We need the lower bearing seat for the steered nose leg of a 14 kg drone. It sits in the printed nylon belly, in a pocket that will follow your outline with 0.2 mm of play a side and whose floor is a flat pad square to the steering axis. Take that pad and axis as datum.

A sealed 6903 bearing (17 x 30 x 7) carries the leg's strut. The strut's shoulder pushes up on the inner ring 9.53 mm below the pad. The nylon above the pad has a 23.5 mm bore. It also has pilot holes for 2.9 mm tapping screws, 29 mm aft and 21 mm ahead of the axis.

A hard landing pushes up along the strut with about 600 N and sideways with about 700 N. The bearing must not work loose or press on the nylon. Dust and grit come from below. We build 24 a year.

The landing load goes up, so the bearing should meet metal in that direction. I open the seat downward: 29.98 mm across and 7 mm deep in 9.53 mm plate. That leaves a 2.53 mm shoulder above the bearing. Its 26 mm hole touches only the outer ring, and 600 N on that 175 mm² ring is 3.4 MPa.

The plate is 6061-T6. A laser cuts the outline, then the seat is bored, since a press fit needs a truer bore than a laser leaves. The outline is 35 mm wide round the bearing, with 2.5 mm of wall, and tapers to 5 mm radii round the two screws. Their 3.6 mm holes leave the tapping screws 0.35 mm of room a side. Two are enough, because a landing presses the plate against its pad and the pocket's walls take the side load; the screws only keep it there. That is why the holes are so wide: the plate has 0.2 mm a side in its pocket, and 3.2 mm holes would leave the screws only 0.15 mm, so they would meet the side load first. A 0.3 mm chamfer leads the bearing in.

CAD program (CadQuery, mm):

```python
"""Belly plate, drawn upside down: z runs down the steering axis from the pad, and x runs ahead.

On the aircraft its seat opens downward, so that a landing pushes the bearing against metal.
"""

import math
import cadquery as cq

LEAD_IN = 0.3
PLATE_END_R = 5
PLATE_HOLES = (-29, 21)
BELLY_BEARING, BELLY_SEAT, BELLY_PLATE_T, BELLY_PLATE_R, BELLY_CLEAR = (17, 30, 7), 29.98, 9.53, 17.5, 26  # 6903 in an N7 seat


def tangent(x, side):
    """The ends of the tangent between the middle circle and the end circle at x."""
    lean = (BELLY_PLATE_R - PLATE_END_R) / abs(x)
    along, across = math.copysign(lean, x), side * math.sqrt(1 - lean**2)
    return (
        (BELLY_PLATE_R * along, BELLY_PLATE_R * across),
        (x + PLATE_END_R * along, PLATE_END_R * across),
    )


def plate_outline():
    """The middle circle, the two end circles and the tangents between them."""
    aft, ahead = PLATE_HOLES
    aft_left, aft_right = tangent(aft, 1), tangent(aft, -1)
    ahead_left, ahead_right = tangent(ahead, 1), tangent(ahead, -1)
    return (
        cq.Workplane("XY")
        .moveTo(*aft_left[0])
        .threePointArc((0, BELLY_PLATE_R), ahead_left[0])
        .lineTo(*ahead_left[1])
        .threePointArc((ahead + PLATE_END_R, 0), ahead_right[1])
        .lineTo(*ahead_right[0])
        .threePointArc((0, -BELLY_PLATE_R), aft_right[0])
        .lineTo(*aft_right[1])
        .threePointArc((aft - PLATE_END_R, 0), aft_left[1])
        .close()
    )


plate = plate_outline().extrude(BELLY_PLATE_T)

# bearing 6903
plate = (
    plate.faces(">Z")
    .workplane(origin=(0, 0, BELLY_PLATE_T))
    .cboreHole(BELLY_CLEAR, BELLY_SEAT, BELLY_BEARING[2])
)
# the mouth of the seat
plate = (
    plate.faces(">Z")
    .edges(cq.selectors.RadiusNthSelector(-2))
    .chamfer(LEAD_IN)
)

plate = (
    plate.faces(">Z")
    .workplane(origin=(0, 0, BELLY_PLATE_T))
    .pushPoints([(x, 0) for x in PLATE_HOLES])
    .hole(3.6)  # more room than the plate has in its pocket, so its walls take the side load
)

result = plate
```
